This horizontal plate ties together four frame posts and carries the bottom of a gear train; 120 are needed yearly. From the spindle axis (x right, y back, mm), the 30 square posts stand at (±110, ±135). On the axis an M12 × 1.25 screw supports two shafts. At (86.6, 50) a bearing carrier comes from below: spigot 56, flange 102, four M6 on an 88 circle starting at +x, seat 8 below the plate's top. It hangs a 13 kg gear motor and reacts 57 N m, 85 at peaks. An idler stud's 10 pilot sits at (79.4, −9.6). Three 16 guide bushes lie on a 260 circle, the first at +y. Bushes and carrier must line up with another plate 146 above. A guard takes M4 screws at (3.2, 95.5), (−74, 0), (−53.4, −56.8) and (76.4, −64.1). Hands and cables must pass through at front and back left. It is dry and greasy there.

Everything here depends on holes that line up with another plate after welding. I laser-cut the deck from 10 mm S235 with stock left in its seats, weld it in, relieve the frame, and bore both plates from above in one setting. The upper plate covers the idler's pilot, and the carrier's recess faces down, so I then turn the frame over, set it by the carrier's bore and, for its angle, by the left front guide bush's hole, and finish these two from below.

The outline is a cross: 280 × 240 mm between the posts front to back, with tongues 190 mm wide that reach y = ±149 between them sideways. Each post sits in an inside corner and can be welded on two faces.

For the bearing carrier a 104 mm recess is faced 2 mm deep in the underside, which sets its seat 8 mm below the top whatever the plate's thickness. The 8 mm left there holds one and a third diameters of M6 thread. At 85 N m each of the four screws shares 85/0.044/4 = 480 N, easily held by friction.

Two windows, 140 × 50 mm at the front and 60 × 40 mm at the back left, pass hands and cables.

CAD program (OpenSCAD, mm):

```openscad
// Gear deck.

$fn = 96;

eps = 0.01;

M12_FINE_D = 12;
TUBE = 30;
TUBE_R = 4;
POST_X = 110;
POST_Y = 135;
GEAR_DECK_TOP = 226;
GEAR_DECK_T = 10;
GEAR_DECK_Z = GEAR_DECK_TOP - GEAR_DECK_T;
LANTERN_SEAT_D = 104;
LANTERN_SEAT_Z = 218;  // faced after welding, to size from the deck's top
GEAR_DECK_LEFT = -130;
GEAR_DECK_RIGHT = 150;
GEAR_DECK_D = 298;
GEAR_DECK_WINDOWS = [[[5, -110], [140, 50]], [[-60, 100], [60, 40]]];  // for hands and cables: place and size
WINDOW_R = 15;
PLATE_PINION = 51;
PLATE_WHEEL = 49;
IDLER = 30;
CORE_WHEEL = 50;
MODULE = 2;
COUNTER_R = MODULE * (PLATE_PINION + PLATE_WHEEL) / 2;
COUNTER_ANGLE = 30;
IDLER_R = MODULE * (IDLER + CORE_WHEEL) / 2;
IDLER_ANGLE = COUNTER_ANGLE - acos(IDLER_R / COUNTER_R);  // the centres make a right angle at the idler
IDLER_PILOT = 10;
LANTERN_SPIGOT = 56;
LANTERN_CIRCLE = [88, 4, 0];
GUARD_X = 146;  // the open side, which the door closes
GUARD_FRONT = -44;
GUARD_BACK = 109;
GUARD_CORNERS = [[GUARD_X, GUARD_BACK], [37, GUARD_BACK], [-64, 31], [-64, -31], [-28, -69], [GUARD_X, GUARD_FRONT]];
GUARD_TABS = [[1, 35], [2, 31], [3, 26], [4, 104]];  // the walls that have a tab, and how far along
TAB_SCREW = 10;
ROD_CIRCLE = [260, 3, 90];
TAIL_D = 10;
GUIDE_WALL = 3;

function polar(radius, angle) = radius * [cos(angle), sin(angle)];

// The places on a circle of holes: diameter, count and first angle.
function spots(ring, about = [0, 0]) =
    [for (k = [0 : ring[1] - 1]) about + polar(ring[0] / 2, ring[2] + 360 * k / ring[1])];

// A guard screw's place, outside its wall.
function guard_screw(wall, along) =
    let (corner = GUARD_CORNERS[wall],
         side = GUARD_CORNERS[wall + 1] - corner,
         dir = side / norm(side))
    corner + along * dir + TAB_SCREW * [dir[1], -dir[0]];

COUNTER_AT = polar(COUNTER_R, COUNTER_ANGLE);
IDLER_AT = polar(IDLER_R, IDLER_ANGLE);
CENTRE = [[0, 0]];
GUARD_SCREWS = [for (tab = GUARD_TABS) guard_screw(tab[0], tab[1])];

module rounded_rectangle(size, r) {
    offset(r = r)
        square([size[0] - 2 * r, size[1] - 2 * r], center = true);
}

module holes(points, diameter) {
    for (p = points)
        translate(p) circle(d = diameter);
}

module outline() {
    square([2 * POST_X - TUBE, GEAR_DECK_D], center = true);
    translate([(GEAR_DECK_LEFT + GEAR_DECK_RIGHT) / 2, 0])
        rounded_rectangle([GEAR_DECK_RIGHT - GEAR_DECK_LEFT, 2 * POST_Y - TUBE], TUBE_R);
}

module deck() {
    difference() {
        linear_extrude(GEAR_DECK_T)
            difference() {
                outline();
                for (window = GEAR_DECK_WINDOWS)
                    translate(window[0]) rounded_rectangle(window[1], WINDOW_R);
                holes(CENTRE, M12_FINE_D);
                holes([COUNTER_AT], LANTERN_SPIGOT);
                holes(spots(LANTERN_CIRCLE, COUNTER_AT), 6);
                holes([IDLER_AT], IDLER_PILOT);
                holes(spots(ROD_CIRCLE), TAIL_D + 2 * GUIDE_WALL);
                holes(GUARD_SCREWS, 4);
            }

        // lantern seat, in the underside
        translate([COUNTER_AT[0], COUNTER_AT[1], -eps])
            cylinder(d = LANTERN_SEAT_D, h = LANTERN_SEAT_Z - GEAR_DECK_Z + eps);
    }
}

deck();
```
